- **Job:** the patterned plate at the bottom of a hand cookie press. Dough pushed through it leaves a six-petal flower on the baking sheet.
- **Seat:** a flat ledge with a 47 mm opening, in a recess 53.6 mm across.
- **Clamp:** the end of a tube with a 50 mm bore screws down on the disc. It touches between 50.8 and 52.6 mm diameter, and can close to 0.5 mm above the ledge.
- **Load:** dough at 1.5 bar in use and 3 bar when cold, on the whole opening. The disc must stay flat.
- **Portion:** 6.8 mL a press. The flower stays within 40 mm diameter.
- **Handling:** changed with bare fingers, washed in the dishwasher, in contact with food.
- **Number:** 200,000 a year.

Pressure decides the material. A solid plate 1 mm thick, resting on the 47 mm opening, would see about 1.24 × 0.3 MPa × (23.5 / 1)² = 205 MPa at 3 bar. The petals take away much of the section and raise that, so I use hard stainless spring strip, 301, which also bears the dishwasher.

The disc is 53 mm across, which leaves 0.3 mm all round in its recess and a full rim under the clamp. Six petals run from 4 to 18 mm radius and widen from about 2 to 7 mm. Together they open about 400 mm² for the dough. The narrowest bridge between two petals is 2.7 mm, well over two thicknesses, so it can be pierced cleanly.

The petals' corners are rounded, 0.8 mm inside and 3.3 mm outside. A compound die pierces the pattern and blanks the rim in one stroke. Tumbling then takes off the burrs that fingers would meet.

The model, in FreeCAD:

```python
"""Disc. A six-petal flower, one of the set."""

import FreeCAD as App
import Part
from FreeCAD import Vector

DISC_D, DISC_T, PETALS = 53, 1, 6
PETAL = [(4, -0.9, 0.8), (18, -4.5, 3.3), (18, 4.5, 3.3), (4, 0.9, 0.8)]  # corners with their radii


def round_corners(prism, corners):
    """Fillets the corners of the prism, each with its radius."""
    for x, y, radius in corners:
        middle = Vector(x, y, DISC_T / 2)
        edge = min(prism.Edges, key=lambda e: e.CenterOfMass.distanceToPoint(middle))
        prism = prism.makeFillet(radius, [edge])
    return prism


outline = [Vector(x, y, 0) for x, y, radius in PETAL]
petal = Part.Face(Part.makePolygon(outline + outline[:1]))
cutter = round_corners(petal.extrude(Vector(0, 0, DISC_T)), PETAL)

disc = Part.makeCylinder(DISC_D / 2, DISC_T)
for i in range(PETALS):
    disc = disc.cut(cutter.rotated(Vector(0, 0, 0), Vector(0, 0, 1), i * 360 / PETALS))

result = disc
Part.show(result)
```
